- Hand fastener that holds an ROV's float down on its hull; four per vehicle, undone for service with wet or gloved hands.
- Datum: the float's seat, heights upward.
- The seat is a thin plastic skin on foam, flat over 30 mm and rounded off beyond, with a 13 mm hole. On their inner side the two rear seats dip into the crowned deck, in a dish 35.6 mm wide at the bottom and flaring upward.
- In the hole stands a metal post, 12 mm across, its top 0.5 mm below the seat, with an M8 thread 15 mm deep.
- Lifting the vehicle by its float snatches with 230 N over the four; take all of it on one as the worst case.
- Overtightening must not crush the foam.
- Salt water and sun. 1,000 a year.

The foam needs a broad face and the fingers a good rim, so the head is 35 mm across, just inside the 35.6 mm dish. Sixteen flutes, 1 mm deep, give grip, and the top edge is rounded. At 6.2 mm high it hardly stands out.

Its underside is flat right up to the stud. As the foam yields by 0.5 mm, that face lands on the post, and further turning loads metal only.

Head and M8 stud are turned from one bar of 6061-T6, so no joint can work loose; the flutes are then milled and the knob is anodised. The stud reaches 13 mm down, short of the 15 mm thread's end.

Under the head a relief of 6.2 mm lets the thread run out. That is the weakest section: 230 N on 30 mm² is 8 MPa. On the flat of the seat the same load is about 0.4 MPa.

The model, in CadQuery:

```python
"""Knob."""

import cadquery as cq

KNOB_D, KNOB_HIGH, KNOB_FLUTES, FLUTE_D, FLUTE_DEEP = 35, 6.2, 16, 6, 1
THREAD_D, THREAD_Z0, THREAD_Z1 = 8, -13, -2
RELIEF_D, RELIEF_WIDTH = 6.2, 2

flutes = (
    cq.Workplane("XY")
    .polarArray(KNOB_D / 2 + FLUTE_D / 2 - FLUTE_DEEP, 0, 360, KNOB_FLUTES)
    .circle(FLUTE_D / 2)
    .extrude(2 * KNOB_HIGH, both=True)
)

knob = (
    cq.Workplane("XZ")
    .moveTo(0, THREAD_Z0)
    .lineTo(6.2 / 2, THREAD_Z0)
    .lineTo(THREAD_D / 2, THREAD_Z0 + 0.9)
    .lineTo(THREAD_D / 2, THREAD_Z1)
    .lineTo(RELIEF_D / 2, THREAD_Z1)
    .lineTo(RELIEF_D / 2, THREAD_Z1 + RELIEF_WIDTH)
    .lineTo((KNOB_D - 1) / 2, 0)
    .lineTo(KNOB_D / 2, 0.5)
    .lineTo(KNOB_D / 2, KNOB_HIGH - 1.5)
    .tangentArcPoint((KNOB_D / 2 - 1.5, KNOB_HIGH), relative=False)
    .lineTo(0, KNOB_HIGH)
    .close()
    .revolve(360, (0, 0, 0), (0, 1, 0))
    .cut(flutes)
)

result = knob
```
